Under the top cover of a robotic mower a rectangular wall surrounds the display board. Where it meets the lid of the electronics housing, rain must not get in, because the display's lead passes through the lid inside that wall.
- Wall's edge: 98.7 x 88.7 mm outside, 1.9 mm wide, outer corners of 6.3 mm radius. Its middle lies 43 mm behind the cover's datum.
- The lid is flat there. Cover and lid leave 1.35 mm between wall and lid.
- Both are large plastic mouldings, held by six screws outside the wall, so the seal must be soft and forgive some waviness.
- It has to stay in place on the lid while the cover is lowered.
- Hosing to IP56, -20 to 50 °C.
- 30,000 a year.

Two large mouldings never meet quite flat, and six screws some way off can't press hard. A soft foam suits that better than solid rubber. I take 2 mm self-adhesive closed-cell EPDM foam; in the 1.35 mm gap it is squeezed by a third, which leaves room for waviness both ways. Open-cell foam squeezed so little would soak up water and pass it on to the lead's hole. The adhesive holds it on the lid until the cover comes down.

The frame measures 101.2 x 91.2 mm outside and 91.2 x 81.2 mm inside, so it is 5 mm wide all round. The wall's narrow edge presses into about the middle of that, with 1.3 mm of foam outside it and 1.9 mm inside. The cover's screws have 0.4 mm of play in their holes, which still leaves 0.9 mm. The corners follow the wall's.

A flat frame with one outline and one opening needs only a steel-rule die.

The part in CadQuery (millimetres):

```python
"""Deck gasket."""

import cadquery as cq

FOAM_T = 2
DISPLAY_W = 92
DISPLAY_L = 82
DISPLAY_Y = 43


def block(w, h, r, t):
    return (
        cq.Workplane("XY", origin=(0, DISPLAY_Y, 0))
        .rect(w, h)
        .extrude(t)
        .edges("|Z")
        .fillet(r)
    )


DECK_GASKET = [(DISPLAY_W + 2 * by, DISPLAY_L + 2 * by, 3 + by) for by in (4.6, -0.4)]


def frame(outside, inside, t):
    return block(*outside, t).cut(block(*inside, t))


result = frame(*DECK_GASKET, FOAM_T)
```
